A stand for a robot's panning turret; 60 a year. Datum: pan axis at the carrier plate's top; y rearward.

- Feet: M5 nuts in the plate at x = ±186, y = −122, −30 and 62.
- Top face at z = 140. From below, a bearing seat's 124 mm boss comes through; four M5 on a 144 mm circle.
- Pan motor under the top: shaft at y = −89.25, M5 at x = ±19, y = −127.25 and −83.25, adjustable ±1.2 mm along y.
- Room: from the pump hood's rear edge at y = −240 to the plate's end at y = 90.
- A 20 mm tube crosses the plate at y = −168.
- Plate screws at x = ±146, y = −115 and 70 must stay reachable from above.
- Up through bearing seat and top, beside the boss: two M8 pan stop screws at x = 69.1, y = 11.0 and x = 67.9, y = −16.9, and an M8 home sensor at x = −70, y = 0.
- A gear case stands on the top: four M4 weld nuts under it, at x = ±46, y = −78 and x = ±63, y = 64.
- One 22 mm stop button each side.
- Turret 9 kg, pan torque 25 N m. Outdoors.

The turret is light, so stiffness and access shape this part more than strength. I fold one 3 mm S235 sheet into a saddle with four bends: a flat top, two sides sloping at 60° and two feet. The slopes spread the feet wide, which resists the turret's sideways pull without braces.

The top runs forward over the pan motor to the hood, but the feet start only at y = −140. Ahead of them the sides stop high enough to clear the crossing tube.

The bearing seat gets a 124.5 mm hole. The motor's screws and shaft sit in slots with 1.2 mm travel each way, to set the gear backlash. Keyholes 14 mm wide in the slopes let a hex key reach the plate's screws. The slopes also carry the stop buttons, facing outward and up, and vent slots. Brushes break the cut edges before powder coating.

The model, in CadQuery:

```python
"""Pedestal, in the robot's coordinates: the brief's datum lies at x = 0, y = 380, z = 365."""

import math
import cadquery as cq

LEFT, RIGHT = SIDES = (1, -1)  # the steered end, at -y, is the front
CLEAR = {3: 3.4, 4: 4.5, 5: 5.5, 6: 6.6, 8: 9, 10: 10.5}  # clearance holes
SHEET = 3
EDGE_BREAK = 0.3  # brushed onto the cut edges that hands meet, on pieces too large to tumble
SQUARE_RUN = 2  # a raked edge meets its bend square over this length, so that it leaves no point there
WELD_NUT = {4: (9, 3.5, 6), 5: (10, 4, 7), 6: (11, 5, 8)}  # DIN 929: across flats, height, hole in the sheet
BODY_TOP = 339
DECK_TOP = BODY_TOP + SHEET
RAIL_X = 136
RAIL_H = 20
RAIL_PITCH = 20
PAYLOAD_Z = DECK_TOP + RAIL_H
PAYLOAD_TOP = PAYLOAD_Z + SHEET
PAYLOAD_SCREWS = [(s * (RAIL_X + RAIL_PITCH / 2), y) for s in SIDES for y in (-70, 265, 450)]  # with these and two plugs undone, the spraying gear lifts off as one for repair
SLOPE, FOOT_X, FOOT_W, FOOT_SCREW_X = 60, 170, 27, 186
HOOD_REAR = 140
PEDESTAL_TOP, PEDESTAL_FOOT, PEDESTAL_REAR = 505, 240, 470
PEDESTAL_SCREWS = (258, 350, 442)
PEDESTAL_SLOTS = [(175, 290, 36), (160, 260, 62), (320, 440, 36), (290, 440, 62)]
VENT_W = 6
PANEL_HOLE = 22.3
STOP_BUTTON_AT = (396, 100)  # in both slopes of the pedestal
KEYHOLE = (103, 123, 14)  # over the payload screws: from and to down the slope, width
PAN_Y = 380
MODULE = 1.5
GEAR_TEETH = 102
PINION_TEETH = 17
PINION_Y = PAN_Y - MODULE * (GEAR_TEETH + PINION_TEETH) / 2
PAD_BOSS = 124
PAD_PCD = 144
STOP_R = 70
WORM_SCREWS = [(s * 19, PINION_Y + y) for s in SIDES for y in (-38, 6)]  # clear of both gears
MESH_TRAVEL = 1.2  # the pan motor slides this far each way in its slots, to set the backlash
STOPS = [(STOP_R * math.cos(math.radians(a)), STOP_R * math.sin(math.radians(a))) for a in (9, -14)]  # pan stops, from the pan axis: a striker under the turret meets them 2 degrees past each end of the pan range
CASE_SCREWS = [(s * x, y) for s in SIDES for x, y in ((46, 302), (63, 444))]


def sin(angle):
    return math.sin(math.radians(angle))


def cos(angle):
    return math.cos(math.radians(angle))


def polar(r, angle):
    return r * cos(angle), r * sin(angle)


def bend(x, z, start, front, t):
    """A bend about the axis at (x, z), from the start angle on, between y = front and the rear."""

    def at(r, turn):
        dx, dz = polar(r, start + turn)
        return x + dx, z + dz

    return (
        cq.Workplane("XZ", origin=(0, front, 0))
        .moveTo(*at(t, 0))
        .lineTo(*at(2 * t, 0))
        .threePointArc(at(2 * t, SLOPE / 2), at(2 * t, SLOPE))
        .lineTo(*at(t, SLOPE))
        .threePointArc(at(t, SLOPE / 2), at(t, 0))
        .close()
        .extrude(front - PEDESTAL_REAR)
    )


def break_edges(piece, t, size):
    """Chamfers the outline, windows and slots of a sheet piece on both faces; round holes stay as cut."""

    def through(edge):
        return edge.geomType() == "LINE" and math.isclose(edge.Length(), t, abs_tol=1e-4)

    return (
        piece.faces()
        .filter(lambda face: any(through(edge) for edge in face.Edges()))
        .edges()
        .filter(lambda edge: not through(edge) and not edge.IsClosed())
        .chamfer(size)
    )


def saddle(top, t):
    """The height of the underside of a saddle's top, its half width and the length of its slopes."""
    slope = (top - t - PAYLOAD_TOP - 3 * t * (1 - cos(SLOPE))) / sin(SLOPE)
    return top - t, FOOT_X - 3 * t * sin(SLOPE) - slope * cos(SLOPE), slope


def saddle_side(top, t, front):
    """The slope at -x with its bends and its foot."""
    under, half, slope = saddle(top, t)

    # the slope, drawn as (y, distance down the slope)
    corners = [
        (front, 0),
        (PEDESTAL_REAR, 0),
        (PEDESTAL_REAR, slope),
        (PEDESTAL_FOOT, slope),
        (PEDESTAL_FOOT, slope - SQUARE_RUN),
        (PEDESTAL_FOOT - 6, 120),
        (front, 108),
    ]
    face = cq.Sketch().polygon([*corners, corners[0]])
    for (y, down), r in zip(corners[4:], (4, 8, 8)):
        face = face.reset().vertices(cq.NearestToPointSelector((y, down, 0))).fillet(r)
    plane = cq.Plane(
        origin=(-half - t * sin(SLOPE), 0, under - t + t * cos(SLOPE)),
        xDir=(0, 1, 0),
        normal=(-sin(SLOPE), 0, cos(SLOPE)),
    )
    side = cq.Workplane(plane).placeSketch(face.reset()).extrude(t)
    for start, end, down in PEDESTAL_SLOTS:
        side = side.pushPoints([((start + end) / 2, down)]).slot2D(end - start + VENT_W, VENT_W).cutBlind(t)
    side = side.pushPoints([STOP_BUTTON_AT]).circle(PANEL_HOLE / 2).cutBlind(t)
    start, end, width = KEYHOLE
    side = (
        side.pushPoints([(y, (start + end) / 2) for _, y in PAYLOAD_SCREWS[-2:]])
        .slot2D(end - start + width, width, 90)
        .cutBlind(t)
    )

    foot = (
        cq.Workplane("XY", origin=(0, 0, PAYLOAD_TOP))
        .pushPoints([(-FOOT_X - FOOT_W / 2, (PEDESTAL_FOOT + PEDESTAL_REAR) / 2)])
        .rect(FOOT_W, PEDESTAL_REAR - PEDESTAL_FOOT)
        .extrude(t)
        .edges("|Z and <X")
        .fillet(5)
        .pushPoints([(-FOOT_SCREW_X, y) for y in PEDESTAL_SCREWS])
        .circle(CLEAR[5] / 2)
        .cutBlind(t)
    )

    return (
        side.union(bend(-half, under - t, 90, front, t))
        .union(bend(-FOOT_X, PAYLOAD_TOP + 2 * t, 270, PEDESTAL_FOOT, t))
        .union(foot)
    )


def make_pedestal(edge=EDGE_BREAK):
    under, half, _ = saddle(PEDESTAL_TOP, SHEET)
    front = HOOD_REAR + 2
    top = (
        cq.Workplane("XY", origin=(0, 0, under))
        .pushPoints([(0, (front + PEDESTAL_REAR) / 2)])
        .rect(2 * half, PEDESTAL_REAR - front)
        .extrude(SHEET)
        .pushPoints([(0, PAN_Y)])
        .circle(PAD_BOSS / 2 + 0.25)
        .cutBlind(SHEET)
        .pushPoints([(x, PAN_Y + y) for x, y in PAD_SCREWS])
        .circle(CLEAR[5] / 2)
        .cutBlind(SHEET)
        .pushPoints([(x, PAN_Y + y) for x, y in [*STOPS, (-STOP_R, 0)]])
        .circle(CLEAR[8] / 2)
        .cutBlind(SHEET)
        .pushPoints([(0, PINION_Y)])
        .slot2D(2 * MESH_TRAVEL + 16, 16, 90)
        .cutBlind(SHEET)
        .pushPoints(WORM_SCREWS)
        .slot2D(2 * MESH_TRAVEL + CLEAR[5], CLEAR[5], 90)
        .cutBlind(SHEET)
        .pushPoints(CASE_SCREWS)
        .circle(WELD_NUT[4][2] / 2)
        .cutBlind(SHEET)
    )
    side = saddle_side(PEDESTAL_TOP, SHEET, front)
    pedestal = top.union(side).union(side.mirror("YZ"))
    return break_edges(pedestal, SHEET, edge)


PAD_SCREWS = [polar(PAD_PCD / 2, a) for a in range(45, 360, 90)]

result = make_pedestal()
```
